Keep an aluminium piston from rubbing on its hard anodised bore. The bore is 10 mm before coating and about 9.975 mm after. The piston's lands are 9.7 mm in diameter.

Datum: lower wall of the piston's groove. The groove is 1.5 mm wide with a floor of 8.25 mm diameter. The land above it is 0.6 mm long, and the ring has to be fitted over that land by hand, from above.

The piston travels 7.3 mm, up to four double strokes a second, in a greased bore at 5 to 50 °C. A separate O-ring does the sealing. Brass and bronze are not allowed. We make 8,000 a year, in two-part moulds.

Acetal runs well on a greased anodised bore and springs enough to be fitted by hand, so the ring is injection moulded in it.

The outside is 9.85 mm. In the coated bore that leaves about 0.06 mm per side, while the piston's lands have 0.14 mm, so the ring touches first. The play also covers moulding scatter and growth in the warm.

The inside matches the groove's 8.25 mm floor, so the ring sits centred on the piston. Its wall is 0.8 mm. It is 1.4 mm wide, 0.1 mm less than the groove.

To pass the 9.7 mm land it is split by a 1 mm gap and springs open. The gap leaks air, which does no harm since the O-ring seals. The mould parts at a flat face, which keeps a seam off the running surface. The other outer edge is chamfered by 0.2 mm.

The model, in FreeCAD:

```python
"""Guide ring. Split, so that it springs over the piston's land and sits tight on its groove's floor."""

import FreeCAD as App
import Part
from FreeCAD import Vector

EDGE = 0.2  # edge break
GUIDE_PLAY = 0.15  # of the ring in the bore, before anodising; with more, the lands of a tilted piston could touch the bore
BORE_D = 10
GUIDE_RING_D, GUIDE_RING_WALL, GUIDE_RING_T, GUIDE_RING_GAP = BORE_D - GUIDE_PLAY, 0.8, 1.4, 1
GUIDE_GROOVE_D = GUIDE_RING_D - 2 * GUIDE_RING_WALL

# The section is drawn on the -X side, so that the seam falls in the gap
section = Part.Face(Part.makePolygon([
    Vector(-GUIDE_RING_D / 2, 0, 0),
    Vector(-GUIDE_GROOVE_D / 2, 0, 0),
    Vector(-GUIDE_GROOVE_D / 2, 0, GUIDE_RING_T),
    Vector(-GUIDE_RING_D / 2 + EDGE, 0, GUIDE_RING_T),
    Vector(-GUIDE_RING_D / 2, 0, GUIDE_RING_T - EDGE),
    Vector(-GUIDE_RING_D / 2, 0, 0),
]))
ring = section.revolve(Vector(0, 0, 0), Vector(0, 0, 1), 360)
gap = Part.makeBox(BORE_D, GUIDE_RING_GAP, GUIDE_RING_T, Vector(-BORE_D, -GUIDE_RING_GAP / 2, 0))

result = ring.cut(gap)
Part.show(result)
```
